- Closes the nose of a 585 g camera drone and carries its GPS receiver, which must see the sky through it.
- Datum: x from the centre plane, y aft, z up from the ground.
- Deck below: top at z 52.8, 1.4 thick, with 2.0 mm holes at (±16.3, −53.2) and (±16, −66).
- GPS module, 12 g: board top at z 65.5, 2.0 mm holes at (±15.2, −58), parts up to z 70.
- Shell behind: rim at z 66.2. Its flanks, at x ±21, end at y −62.1 there and at y −64.0 at z 38.5.
- Removable battery lid behind: front edge through (0, −45.6), (±16.3, −45.2) and (±20.4, −40.9). Its roof has the ridge at z 74, creases at (±16.3, 71.5) and eaves at (±20.4, 67.1).
- A circuit board fills x ±14, y −79 to −51, up to z 60. Below the deck, the inside stays free for a camera that swings up to z 40.
- Handled outdoors, in dry weather. 100,000 a year.

The cover must pass radio and survive handling, so it is PC-ABS, injection moulded with a 1.4 mm wall, which thins to 1.1 mm beside the creases of the front. Its four roof facets continue the battery lid's and roll down over the front, with a 14 mm radius at the ridge and tighter ones toward the eaves.

It drops on from above. Two tapered pegs, 1.8 mm at the root, find the deck's front holes, and two 1.7 mm screws come up through the rear ones, so no screw shows. Two more bosses hang from the roof to z 65.5 for the GPS board, which puts the antenna right under the plastic.

Behind the skirt only the roof runs on, and it ends 0.1 mm above the shell's rim. I leave 0.3 mm to the shell's flank and 0.4 mm to the lid, which has to lift out. The skirt's rear edge leans 4°, as the flank's does, so that the mould's halves close on a slope there and don't rub. Inside, the creases have a 1.4 mm radius.

Round all the way up, the four peg and screw posts would meet the roof solid, 4 mm across, and a rear wall that ran straight across inside would leave the roof's rear corners 2.7 mm thick. Both would show as sink marks. Above z 63, these posts are therefore T sections, 0.8 mm thick at the roof, with the stem toward the centre plane. Lifters in the core form them from that side, as the round posts below bar a straight pull. The rear wall is 1.2 mm thick at the ridge and 1.6 mm at the creases, and beyond these its inside follows the cover's slanting edge at 1.4 mm.

The part in FreeCAD (millimetres):

```python
"""Nose cover."""

import FreeCAD as App
import Part
from FreeCAD import Vector
from math import atan2, cos, degrees, hypot, radians, tan

WALL = 1.4
DRAFT, DEEP_DRAFT = 1.0, 0.6
COVE = WALL / 2
ROOT = 0.4
SHUT_LEAN = 4.0  # an edge that the parting line climbs leans so far, so that the mould's halves don't gall there
SCREW_PILOT, SCREW_DEPTH, SCREW_BOSS = 1.35, 4.6, 3.6
SEAM_Z = 38.5
BAY_RIM_Z = 66.2
RIDGE_Z, CREASE_X, CREASE_Z, FACET_ANGLE, EAVE_X, EAVE_Z = 74.0, 16.3, 71.5, 47, 20.7, 66.8
BODY_FRONT_Y = -62.4
NOSE_GAP = 0.3
NOSE_LINES = [(0, RIDGE_Z, -88.0, 14.0), (CREASE_X, CREASE_Z, -83.6, 11.5), (EAVE_X, EAVE_Z, -71.0, 4.5)]
NOSE_FLARE = (0, 0.9, 2.0)
LID_FRONT = [(0, -45.6), (CREASE_X, -45.2), (21.4, -39.8)]
LID_GAP = 0.4
DECK_Z = 51.4
NOSE_SCREWS, NOSE_PEGS = [(-16.3, -53.2), (16.3, -53.2)], [(-16, -66), (16, -66)]
PEG_D = 1.8
GPS_Z = 65.5
GPS_SCREWS = [(-15.2, -58), (15.2, -58)]
TEE_Z, TEE_THICK = 63.0, 0.8  # from here up, the posts on the deck are T sections, so that the roof doesn't sink over them


def slope(angle):
    return tan(radians(angle))


def both_sides(half):
    return [*half, *((-x, y) for x, y in half[::-1] if x)]


def oblong(x0, x1, y0, y1):
    return [(x0, y0), (x1, y0), (x1, y1), (x0, y1)]


def corners_of(plan):
    """Each corner with its radius, the ways in and out, and the angle by which the outline turns there, counter-clockwise."""
    if sum(a[0] * b[1] - a[1] * b[0] for a, b in zip(plan, plan[1:] + plan[:1])) < 0:
        plan = plan[::-1]
    for before, here, after in zip(plan[-1:] + plan[:-1], plan, plan[1:] + plan[:1]):
        at = Vector(here[0], here[1], 0)
        into = (at - Vector(before[0], before[1], 0)).normalize()
        out = (Vector(after[0], after[1], 0) - at).normalize()
        yield at, here[2] if len(here) > 2 else 0, into, out, atan2(into.cross(out).z, into.dot(out))


def inset(plan, by):
    """The sharp corners of a plan, moved inward."""
    moved = []
    for at, _, into, out, turn in corners_of(plan):
        at = at + Vector(-into.y - out.y, into.x + out.x, 0) * (by / (1 + cos(turn)))
        moved.append((at.x, at.y))
    return moved


def outline(plan, z=0):
    """The wire around a plan, at height z."""
    bends = []
    for at, radius, into, out, turn in corners_of(plan):
        at, reach = at + Vector(0, 0, z), radius * tan(abs(turn) / 2)
        middle = None
        if radius:
            middle = at + (out - into).normalize() * (radius / cos(turn / 2) - radius)
        bends.append((at - into * reach, middle, at + out * reach))
    edges = []
    for (start, middle, end), after in zip(bends, bends[1:] + bends[:1]):
        if middle is not None:
            edges.append(Part.Arc(start, middle, end).toShape())
        edges.append(Part.LineSegment(end, after[0]).toShape())
    return Part.Wire(edges)


def pad(plan, z0, z1, draft=DRAFT):
    """A block on a plan, which narrows upward by the draft."""
    base = outline(plan, z0)
    if not draft:
        return Part.Face(base).extrude(Vector(0, 0, z1 - z0))
    return Part.makeLoft([base, outline(inset(plan, (z1 - z0) * slope(draft)), z1)], True, True)


def post(x, y, d, z0, z1, draft=DRAFT):
    high = abs(z1 - z0)
    foot, way = Vector(x, y, z0), Vector(0, 0, 1 if z1 > z0 else -1)
    if draft:
        body = Part.makeCone(d / 2, d / 2 - high * slope(draft), high, foot, way)
    else:
        body = Part.makeCylinder(d / 2, high, foot, way)
    # The seam is turned away from the creases and the stems
    body.rotate(Vector(x, y, 0), Vector(0, 0, 1), degrees(atan2(0.8, 0.6)))
    return body


def screw_boss(x, y, tip, root):
    return post(x, y, SCREW_BOSS, tip, root, -DEEP_DRAFT)


def pilot_hole(x, y, tip, depth=SCREW_DEPTH):
    return post(x, y, SCREW_PILOT, tip - 0.1, tip + depth, DEEP_DRAFT)


def roof_section(wall=0):
    return inset(both_sides([(0, RIDGE_Z), (CREASE_X, CREASE_Z), (CREASE_X + 8, CREASE_Z - 8 * slope(FACET_ANGLE)), (CREASE_X + 8, 0)]), wall)


def nose_seam(z):
    """Where the shell's flank ends toward the nose, at height z. The seam leans, as both moulds part along it."""
    return BODY_FRONT_Y + 0.3 - (BAY_RIM_Z - z) * slope(SHUT_LEAN)


def nose(wall=0):
    """The four facets of the roof, rolled down over the nose."""
    sections = []
    upright = App.Rotation(Vector(1, 1, 1), 120)  # x to y, y to z
    roof = sorted(c for c in roof_section(wall) if c[0] > -0.01 and c[1] > EAVE_Z)
    for k, (x, z, y, radius) in enumerate(NOSE_LINES):
        x, z = roof[k] if k < 2 else (x - wall, z - wall * slope(45 - FACET_ANGLE / 2))
        y += wall * (1, 0.9, 0.2)[k]
        bottom = SEAM_Z - 2 - z - wall
        profile = outline([(y + bottom * slope(DEEP_DRAFT + 0.2), bottom), (-30 + wall, bottom), (-30 + wall, 0), (y, 0, radius - wall * 0.8)])
        for side in (1, -1) if k else (1,):
            flare = App.Rotation(Vector(0, 1, 0), -side * NOSE_FLARE[k])
            place = App.Placement(Vector(side * x, 0, z), flare * upright)
            sections.append((side * x, profile.transformed(place.toMatrix())))
    return Part.makeLoft([wire for _, wire in sorted(sections, key=lambda s: s[0])], True, True)


def before_the_lid(gap):
    return inset(both_sides([*LID_FRONT, (30, LID_FRONT[-1][1]), (30, -120)]), gap)


def tee_post(x, y, tip):
    """A post that is round up to TEE_Z and a T section above, with its stem toward the centre plane. Lifters form it from there."""
    bar = SCREW_BOSS / 2 + (EAVE_Z - tip) * slope(DEEP_DRAFT) - TEE_THICK
    tee = screw_boss(0, 0, tip, RIDGE_Z)
    for side in (1, -1):  # the stem tapers a little, so that the lifter comes free
        beside = [(-bar, side * TEE_THICK / 2), (3, side * (TEE_THICK / 2 - 0.07)), (3, side * 3), (-bar, side * 3)]
        tee = tee.cut(pad(beside, TEE_Z, RIDGE_Z + 1, 0))
    turn = App.Rotation(Vector(0, 0, 1), 180 if x > 0 else 0)
    return tee.transformed(App.Placement(Vector(x, y, 0), turn).toMatrix())


def make_room(bosses, rear_y):
    """The space inside the cover, around its posts."""
    room = nose(WALL)
    along_creases = [
        e for e in room.Edges
        if abs(abs(e.CenterOfMass.x) - CREASE_X) < 1 and e.CenterOfMass.y < -40 and e.CenterOfMass.z > SEAM_Z
    ]
    room = room.makeFillet(2 * COVE, along_creases)
    room = room.cut(pad(oblong(-30, 30, rear_y, 0), SEAM_Z - 5, RIDGE_Z, -DRAFT / 1.5))
    under_roof = [e for e in room.Edges if e.CenterOfMass.y > rear_y - 1 and e.CenterOfMass.z > EAVE_Z]
    room = room.makeFillet(COVE, under_roof)
    for x, y, tip in bosses:
        if tip < TEE_Z:
            room = room.cut(tee_post(x, y, tip))
        else:
            room = room.cut(screw_boss(x, y, tip, RIDGE_Z))
            root = [
                e for e in room.Edges
                if hypot(e.CenterOfMass.x - x, e.CenterOfMass.y - y) < SCREW_BOSS / 2 + 0.2 and e.BoundBox.ZMin > tip + 1
            ]
            room = room.makeFillet(ROOT, root)
    return room


def make_nose_cover():
    bosses = [*((x, y, GPS_Z) for x, y in GPS_SCREWS), *((x, y, DECK_Z + WALL) for x, y in NOSE_SCREWS + NOSE_PEGS)]
    # Between the creases the rear wall is straight inside, and has its nominal thickness halfway from ridge to crease
    rear_y = (LID_FRONT[0][1] + LID_FRONT[1][1]) / 2 - LID_GAP - WALL + (BAY_RIM_Z - SEAM_Z + 5) * slope(DRAFT / 1.5)
    room = make_room(bosses, rear_y)

    # behind the skirt, only the roof lies on the shell
    section = [(nose_seam(z) - NOSE_GAP, z) for z in (SEAM_Z, BAY_RIM_Z + 0.1)] + [(0, BAY_RIM_Z + 0.1), (0, SEAM_Z)]
    points = [Vector(-30, y, z) for y, z in section]
    rebate = Part.Face(Part.makePolygon(points + points[:1])).extrude(Vector(60, 0, 0))
    for x, y, tip in bosses:
        rebate = rebate.cut(post(x, y, SCREW_BOSS + 1, tip - 1, RIDGE_Z, 0))  # stays clear of the posts, which the room has shaped

    # in the roof's rear corners, the wall follows the slanting edge
    corner = pad(before_the_lid(LID_GAP + WALL), BAY_RIM_Z - 1, RIDGE_Z)
    corner = corner.common(pad(oblong(CREASE_X + 0.9, 30, rear_y - 2, 0), BAY_RIM_Z - 1, RIDGE_Z))
    corner = corner.common(nose(WALL + 0.05))

    cover = nose().common(pad(before_the_lid(LID_GAP - (BAY_RIM_Z - SEAM_Z) * slope(DRAFT)), SEAM_Z, RIDGE_Z + 1))
    cover = cover.cut(room)
    cover = cover.cut(rebate)
    cover = cover.cut(corner)
    cover = cover.cut(corner.mirror(Vector(0, 0, 0), Vector(1, 0, 0)))
    for x, y in NOSE_SCREWS:
        cover = cover.cut(pilot_hole(x, y, DECK_Z + WALL, 9))
    for x, y in NOSE_PEGS:
        cover = cover.fuse(post(x, y, PEG_D, DECK_Z + WALL + 0.1, DECK_Z - 0.4, 3))
    for x, y in GPS_SCREWS:
        cover = cover.cut(pilot_hole(x, y, GPS_Z))
    return cover


result = make_nose_cover()
Part.show(result)
```
